- Keeps a robot's battery in its waist, safe from screw tips, and removable by hand.
- The waist is an aluminium channel, 24 mm high inside and 91 mm long. Datum: its mid-height, on the line of its bolt patterns. The web's inner face is 30 mm ahead; the flanges end 12 mm behind and must not be squeezed together.
- Top and bottom, 35 mm left and right of centre, four M3 screws on a 14 mm circle come through. Their thin nuts (ISO 4035, 5.5 mm across flats, up to 1.8 mm thick) can't be reached once the bay is in. Tips stand 2 mm inside the flange.
- Four screw heads, 1.65 mm high, lie under the top flange at the centre.
- Battery: 86 x 36 x 16 mm, 90 g, entering from the right, held by a 10 mm strap. Two 3.5 mm wires leave at that end. A balance plug, 7.5 x 9.8 x 4.1 mm, needs parking.
- 300 a year.

The bay must hold 16 nuts, shield the battery, prop the flanges and park a plug. That is a lot of shape for 300 pieces a year, too few to repay a mould with side cores. Sintered PA12 needs no tool, insulates, and prints without supports, as the loose powder carries it.

Two 1 mm shelves, 16.8 mm apart, leave the battery 0.8 mm of play in height. On their outer sides, 8 mm bosses hold the nuts in hexagonal pockets, so they can't turn. Under each screw tip a blind hole gives it 0.6 mm of room, with the 1 mm shelf between it and the battery. The pockets are 2 mm deep, so with 1.8 mm nuts the bay is 23.4 mm high over its nuts and slides into the 24 mm channel. Pockets 1.4 mm deep would leave only 1.5 mm under the flange for such a nut, and at 24.6 mm over its nuts the bay wouldn't go in.

The back wall is 1.5 mm thick and 23.8 mm high. It stands between the flange edges and props them, with 0.1 mm of play at each.

The left end is closed behind the strap, and the right end is open. Lips 2 mm high stop the battery moving forward. In front the shelves are as long as the battery, so the strap bears on its ends. A slot in the back wall, open to the right, lets the wires slide in with it.

CAD program (CadQuery, mm):

```python
"""Battery bay. Lines the waist and is open toward -x. Its shelves cover the screws' tips, its bosses hold their nuts, and its back wall props the flanges"""

import math

import cadquery as cq

T = 2
PATTERN_R = 7
CROSS = [(PATTERN_R, 0), (0, PATTERN_R), (-PATTERN_R, 0), (0, -PATTERN_R)]
SHORT = 32
WAIST_H = 28
WAIST_D = 44
WAIST_PITCH = 35
SINK_HOLE = 3.4
NUT_FLATS = 5.5
NUT_H = 1.8  # the thickest that ISO 4035 allows
XH_PLUG = (7.5, 9.8, 4.1)
BATTERY, BATTERY_PLAY = (86, 36, 16), 0.4
BAY_L, BAY_T, BAY_WALL, BAY_LIP, BAY_PLAY = 92, 1, 1.5, 2, 0.1
BOSS_D, POCKET_PLAY, NUT_PLAY, TIP_ROOM = 8, 0.1, 0.3, 0.5  # round the nuts, in their height, and the depth of the tips' holes below the nut pockets
BAY_WINDOW, BAY_VENT = (70, 9), (26, 11)
OUTLET, OUTLET_Z, HOLDER_X, HOLDER_L = (13, 4.5), 5.5, -36, 5  # for the power leads and the balance plug
STRAP_Y = -18
BAY_BACK, BAY_SIDE = WAIST_D - SHORT - BAY_WALL, BATTERY[2] / 2 + BATTERY_PLAY  # inner faces of the bay's back wall and shelves
BATTERY_AT = cq.Vector(BAY_L / 2 - BAY_WALL - BATTERY[0] / 2, BAY_BACK - BATTERY[1] / 2, 0)
HOLDER_AT = cq.Vector(HOLDER_X, BAY_BACK + BAY_WALL + BAY_T + XH_PLUG[1] / 2, OUTLET_Z + OUTLET[1] / 2 + BAY_T + XH_PLUG[2] / 2)  # the floor of the balance plug's holder
BAY_NUTS = [(s * WAIST_PITCH + x, y) for s in (-1, 1) for x, y in CROSS]

half_h, shelf, front = WAIST_H / 2 - T - BAY_PLAY, BAY_SIDE + BAY_T, BAY_BACK - BATTERY[1] - BATTERY_PLAY
bossed = -PATTERN_R - BOSS_D / 2 - BAY_T  # in front of this the shelves are as long as the battery, for the strap to lie on its ends

bay = (
    cq.Workplane("XY")
    .moveTo(0, (BAY_BACK + bossed) / 2)
    .rect(BAY_L, BAY_BACK - bossed)
    .extrude(shelf, both=True)
    .moveTo(BATTERY_AT.x, (BAY_BACK + front - BAY_T) / 2)
    .rect(BATTERY[0], BAY_BACK - front + BAY_T)
    .extrude(shelf, both=True)
)
window = (
    cq.Workplane("XY")
    .box(*BAY_WINDOW, 2 * shelf + 2)
    .edges("|Z")
    .fillet(2)
    .translate((BATTERY_AT.x, STRAP_Y, 0))
)
# the battery's room, and the opening between the lips
room = (
    cq.Workplane("YZ", origin=(BAY_L / 2 - BAY_WALL, 0, 0))
    .moveTo((BAY_BACK + front) / 2, 0)
    .rect(BAY_BACK - front, 2 * BAY_SIDE)
    .extrude(-BAY_L)
    .moveTo(BAY_BACK - WAIST_D / 2, 0)
    .rect(WAIST_D, 2 * (BAY_SIDE - BAY_LIP))
    .extrude(-BAY_L)
)
bay = bay.cut(window).cut(room)

back = cq.Workplane("XY", origin=(0, BAY_BACK, 0)).box(BAY_L, BAY_WALL, 2 * half_h, centered=(True, False, True))
# a slot for the power leads, which slide in with the battery, and a vent
outlet = (
    cq.Workplane("XZ", origin=(0, BAY_BACK, 0))
    .moveTo(-BAY_L / 2, OUTLET_Z)
    .slot2D(2 * OUTLET[0], OUTLET[1])
    .extrude(-BAY_WALL)
)
vent = (
    cq.Workplane("XY", origin=(0, BAY_BACK, 0))
    .box(BAY_VENT[0], BAY_WALL, BAY_VENT[1], centered=(True, False, True))
    .edges("|Y")
    .fillet(2)
)
bay = bay.union(back.cut(outlet).cut(vent))

pocket = (
    cq.Workplane("XY")
    .polygon(6, (NUT_FLATS + POCKET_PLAY) / math.cos(math.pi / 6))
    .extrude(BAY_PLAY - NUT_H - NUT_PLAY)
    .rotate((0, 0, 0), (0, 0, 1), 30)
    .val()
)
for s in (1, -1):
    side = cq.Plane(origin=(0, 0, s * half_h), xDir=(1, 0, 0), normal=(0, 0, s))
    bosses = cq.Workplane(side).pushPoints(BAY_NUTS).circle(BOSS_D / 2).extrude(shelf - half_h)
    pockets = cq.Workplane(side).pushPoints(BAY_NUTS).eachpoint(lambda loc: pocket.moved(loc), True)
    tips = (
        cq.Workplane(side)
        .pushPoints(BAY_NUTS)
        .circle(SINK_HOLE / 2)
        .extrude(BAY_PLAY - NUT_H - NUT_PLAY - TIP_ROOM)
    )
    bay = bay.union(bosses).cut(pockets).cut(tips)

# a holder for the balance plug
holder = (
    cq.Workplane("YZ", origin=(HOLDER_X - HOLDER_L, 0, 0))
    .moveTo(HOLDER_AT.y, HOLDER_AT.z)
    .rect(XH_PLUG[1] + 2 * BAY_T, XH_PLUG[2] + 2 * BAY_T)
    .extrude(HOLDER_L + BAY_T)
)
plug = cq.Workplane("XY").box(*XH_PLUG).translate((HOLDER_AT.x - XH_PLUG[0] / 2, HOLDER_AT.y, HOLDER_AT.z))

result = bay.union(holder).cut(plug)
```
